At the driven end of a linear axis, this housing carries the belt pulley, holds up the beam and takes the customer's motor flange on either side. Taking the middle of the pulley's axis as datum: two 55 x 10 mm bearings have their outer faces 28.5 mm to each side, on a hub 61 mm long and 35 mm across, with 52 mm flanges between them. A cap 71.8 mm across and 3 mm thick closes one side with four M3 screws on a 63 mm circle. The beam's end face is 38 mm away and its centre 9.5 mm lower; it is 44.6 mm wide, with 10.5 mm side slots and M6 slot nuts 13.5 and 38.5 mm from its end. A bridge over the belt is held by two M4 screws 57 mm apart, 66 mm toward the beam, and rests 30 mm above the axis. The frame lies 40 mm below, and payloads pass 41 mm above. The 15 mm belt, its back at 24.8 mm radius, pulls with 3,000 N toward the beam and must be replaceable with the box in place; the carriage adds 1,250 N downward. Make 400 a year.

Bearing alignment comes first, so the 55 mm bore runs from the cap's side through to a shoulder at the far bearing, and both seats are cut in one set-up. Behind the shoulder a 49 mm relief keeps the inner ring free. The block is milled from 6061, 69 mm wide and 80 mm high.

The beam butts against the body, which takes the belt's pull directly. Fork cheeks 12 mm thick reach 52 mm along the beam, 44.68 mm apart. Their tongues, 10.47 mm wide and 32.5 mm long, carry the downward load on their flanks, so the M6 screws only clamp.

A 22 x 60 mm window passes both belt runs. A second one, 30 mm deep and level with the first, in the end face away from the beam, lets a finger lead a new belt round the pulley with the box in place; the frame would shut a hatch in the foot. Beside it, four M3 threads on 34 x 36 mm take a 2 mm steel plate, 46 x 68 mm, that keeps fingers off the running belt. This plate is a new piece, to be made with each box. The box at the belt's other end needs the same window and plate, which is asked of its designer. Both sides have M5 threads on 64 x 68 mm for the motor flange, and a 37 mm hole opposite the cap centres it.

CAD program (build123d, mm):

```python
"""Drive box. The pulley's axis is X; the fork that takes the beam points to -Y."""

from build123d import *

PITCH = {3: 0.5, 4: 0.7, 5: 0.8, 6: 1.0}
CLEARANCE = {3: 3.4, 4: 4.5, 5: 5.5, 6: 6.6}
COUNTERBORE = {4: 7.5, 5: 10, 6: 11}  # for ISO 4762
DRILL_PAST = 2.5  # core hole beyond a blind thread
LEAD_IN = 0.5
BEAM = 45
BEAM_Z = 30.5
BEAM_END_W = 44.6  # milled where the forks grip it
GROOVE_W = 10.5
TEETH_W = 17
FLANGE_L = 10
BEARING_D = 55
BEARING_W = 10
BOX_W, BOX_H, BOX_L = 69, 80, 76
FORK_L = 52
FORK_PLAY = 0.08
TONGUE_H, TONGUE_SPAN, TONGUE_PLAY = 4, (17.5, 50), 0.03  # keys each cheek to the beam; span from the beam's end
HUB_HOLE = 37  # H7, opposite the cap, which has the same hole: centres a motor flange whose spigot is up to 3.5 long
BEARING_RELIEF_D, BEARING_RELIEF = 49, 1
WINDOW_W, WINDOW_H, WINDOW_DEPTH = 22, 60, 30
GUARD_HOLES, GUARD_THREAD = (34, 36), 8  # M3, depth
MOTOR_HOLES, MOTOR_THREAD = (64, 68), 10  # M5, depth
FOOT_HOLES, FOOT_THREAD = (30, 54), 12  # M6
FORK_BOLTS, FORK_BOLT_SINK = (13.5, 38.5), 6.5  # from the beam's end
CAP_D = 72
CAP_T = 3
CAP_PCD, CAP_THREAD = 63, 8
BRIDGE_L = 56
EAR_T = 10
EAR_SCREWS = 57
EAR_THREAD = 10
AXIS_Z = BOX_H / 2
BEARING_X = TEETH_W / 2 + FLANGE_L  # inner face of a bearing
SEAT_X = BEARING_X + BEARING_W
FORK_W = BEAM_END_W + FORK_PLAY
FORK_RISE = BEAM_Z - BEAM / 2
TONGUE_W = GROOVE_W - TONGUE_PLAY


def both_sides(half):
    """An outline that is symmetric about x = 0, from its right half."""
    return [*half, *[(-x, y) for x, y in reversed(half)]]


def tapped_hole(d, depth):
    """A blind thread with its core hole."""
    CounterBoreHole((d - PITCH[d]) / 2, d / 2, depth, depth + DRILL_PAST)


side, end, top = BOX_W / 2, BOX_L / 2, BOX_H / 2
tip = -end - FORK_L
with BuildPart() as part:
    with BuildSketch(Plane.YZ):
        Polygon((end, -top), (end, top), (-end, top), (-end, top - EAR_T), (tip, top - EAR_T), (tip, FORK_RISE - top),
                (-end, -top), align=None)
    extrude(amount=side, both=True)
    with BuildSketch():  # fork
        Polygon(*both_sides([(FORK_W / 2 + LEAD_IN, tip), (FORK_W / 2, tip + LEAD_IN), (FORK_W / 2, -end)]), align=None)
    extrude(amount=top, both=True, mode=Mode.SUBTRACT)
    with Locations((0, -end - sum(TONGUE_SPAN) / 2, BEAM_Z - AXIS_Z)), GridLocations(FORK_W - TONGUE_H, 0, 2, 1):
        Box(TONGUE_H, TONGUE_SPAN[1] - TONGUE_SPAN[0], TONGUE_W)  # tongues that carry the beam
    with BuildSketch(Plane.XZ.offset(-end)):  # window in the free end, to lead the belt round the pulley; a plate guards it
        SlotOverall(WINDOW_H, WINDOW_W, rotation=90)
    extrude(amount=WINDOW_DEPTH, mode=Mode.SUBTRACT)
    with Locations(Pos(0, end, 0) * Rot(-90, 0, 0)), GridLocations(*GUARD_HOLES, 2, 2):  # for the guard plate
        tapped_hole(3, GUARD_THREAD)
    with BuildSketch(Plane.XZ.offset(end)):  # window for both belt runs
        SlotOverall(WINDOW_H, WINDOW_W, rotation=90)
    extrude(amount=-WINDOW_DEPTH, mode=Mode.SUBTRACT)
    with BuildSketch():  # the motor flange's centring hole, bearing seats and the cap's recess
        floor, seat = side - CAP_T, BEARING_D / 2
        Polygon((-side, 0), (side, 0), (side, CAP_D / 2), (floor, CAP_D / 2), (floor, seat + LEAD_IN), (floor - LEAD_IN, seat),
                (-SEAT_X, seat), (-SEAT_X, BEARING_RELIEF_D / 2), (-SEAT_X - BEARING_RELIEF, BEARING_RELIEF_D / 2),
                (-SEAT_X - BEARING_RELIEF, HUB_HOLE / 2), (LEAD_IN - side, HUB_HOLE / 2), (-side, HUB_HOLE / 2 + LEAD_IN),
                align=None)
    revolve(axis=Axis.X, mode=Mode.SUBTRACT)
    with Locations(Plane.YZ.offset(side - CAP_T)), PolarLocations(CAP_PCD / 2, 4, 45):
        tapped_hole(3, CAP_THREAD)
    with Locations((0, -end - BRIDGE_L / 2, top - EAR_T)), GridLocations(EAR_SCREWS, 0, 2, 1):
        tapped_hole(4, EAR_THREAD)
    with Locations(Pos(0, 0, -top) * Rot(180, 0, 0)), GridLocations(*FOOT_HOLES, 2, 2):  # for the buyer's frame
        tapped_hole(6, FOOT_THREAD)
    for way in (1, -1):
        face = Plane((way * side, 0, 0), x_dir=(0, 1, 0), z_dir=(way, 0, 0))
        with Locations(face), GridLocations(*MOTOR_HOLES, 2, 2):
            tapped_hole(5, MOTOR_THREAD)
        with Locations(face), Locations(*[(-end - y, way * (BEAM_Z - AXIS_Z)) for y in FORK_BOLTS]):
            CounterBoreHole(CLEARANCE[6] / 2, COUNTERBORE[6] / 2, FORK_BOLT_SINK, side)

result = part.part
```
